Each foot of a shuffling toy rests at the rear on a roller that may roll forward but not back. This is its core; a soft tyre and a falling pawl are separate parts.

- Datum: middle of the roller, z along its axle, in mm.
- Axle: fixed steel pin, 2.0 thick. The leg's faces stand at z = ±10.8.
- Tyre: 12 outside, 13 wide, centred. Its bore is 9.0 at the pawl's side and 8.7 at the other, with two opposite keyways 1.4 wide, out to radius 5.2. It is stretched on, and must neither turn nor creep off toward the pawl.
- Pawl: 2 wide, at z 8.5 to 10.5 with 0.3 of end play either way, dropping onto the top by its own weight.
- Seen from the pawl's end, rolling forward turns the roller anticlockwise. Rolling back must stop within 2.5 mm at the tread.
- Only the tyre may touch the floor.
- Up to 10 N at the tread.
- Dusty floors; 400,000 a year.

The pawl drops with almost no force, so the teeth must be clean and slippery. Moulded acetal gives that, and it runs on a steel axle.

Twenty teeth stop the roller within 12π/20 = 1.9 mm. They are 0.7 mm high, with one steep side, and 3 mm wide. Roller and pawl can each shift by 0.3 mm, so at worst 1.4 mm of the pawl's width stays on them. With 10 N at the tread, a tooth takes about 13 N. Over that 1.4 mm and a root of 1.3 mm that is 7 MPa in shear.

A flange 1 mm thick separates teeth and tyre and stops the tyre creeping. It is 10.6 mm across and the teeth 10 mm, so both stay off the floor. The tyre's seat is 9.2 mm, slightly conical and 0.2 mm larger than the bore, with two ribs for the keyways.

Under the seat the roller is hollow round a slim hub, which keeps the walls at about 1 to 1.3 mm. The bore is cored from both ends and is narrowest, 2.15 mm, in the middle. The length of 21 mm leaves 0.3 mm at each face of the leg.

The part in CadQuery (millimetres):

```python
"""Ratchet roller. The tyre lies against a flange and is keyed by two ribs. Seen from +z, the teeth's steep sides face clockwise and catch the pawl when the roller would roll back."""

import math
import cadquery as cq

LEAST_DRAFT = 0.6
FIT = 0.1
ROLLER_D = 12
ROLLER_L = 21
AXLE_D = 2
TYRE_T, TYRE_W, RATCHET_D, RATCHET_TEETH, RATCHET_W = 1.4, 13, (8.6, 10), 20, 3
PIN_BOSS_D = 4.4


def tan(degrees):
    return math.tan(math.radians(degrees))


def polar(length, degrees):
    return length * math.cos(math.radians(degrees)), length * math.sin(math.radians(degrees))


half, seat = ROLLER_L / 2, ROLLER_D / 2 - TYRE_T
root, tip = (d / 2 for d in RATCHET_D)
slope = tan(LEAST_DRAFT)


def running_bore():
    """Cored from both ends, and closest to the axle in the middle."""
    waist = AXLE_D / 2 + 0.75 * FIT
    mouth = waist + half * slope
    return (
        cq.Workplane("XZ")
        .polyline([(0, -half), (mouth, -half), (waist, 0), (mouth, half), (0, half)])
        .close()
        .revolve(360, (0, 0), (0, 1))
    )


def roller_body():
    """The flange, the tyre's conical seat and the pin boss inside it."""
    top, bottom = TYRE_W / 2, -TYRE_W / 2
    flange = RATCHET_D[1] / 2 + 0.3
    hollow = seat - 1.3
    boss = PIN_BOSS_D / 2 + 0.1
    profile = [
        (0, -half),
        (boss - (top + half) * slope, -half),
        (boss - slope, top - 1),
        (hollow, top - 1),
        (hollow + (TYRE_W - 1) * slope, bottom),
        (seat - TYRE_W * slope, bottom),
        (seat, top),
        (flange, top),
        (flange, half - RATCHET_W),
        (0, half - RATCHET_W),
    ]
    return cq.Workplane("XZ").polyline(profile).close().revolve(360, (0, 0), (0, 1))


def tyre_ribs():
    """Two ribs that key the tyre."""
    return (
        cq.Workplane(cq.Plane(origin=(0, 0, TYRE_W / 2), xDir=(1, 0, 0), normal=(0, 0, -1)))
        .pushPoints([(seat, 0), (-seat, 0)])
        .rect(1.2, 1.4)
        .extrude(TYRE_W, taper=LEAST_DRAFT)
    )


teeth = []
for k in range(RATCHET_TEETH):
    a = 90 + 360 * k / RATCHET_TEETH
    teeth += [polar(root, a), polar(tip, a), polar(tip, a + 4)]

roller = (
    cq.Workplane("XY")
    .workplane(offset=half - RATCHET_W)
    .polyline(teeth)
    .close()
    .extrude(RATCHET_W)
    .union(roller_body())
    .union(tyre_ribs())
    .cut(running_bore())
)

result = roller
```
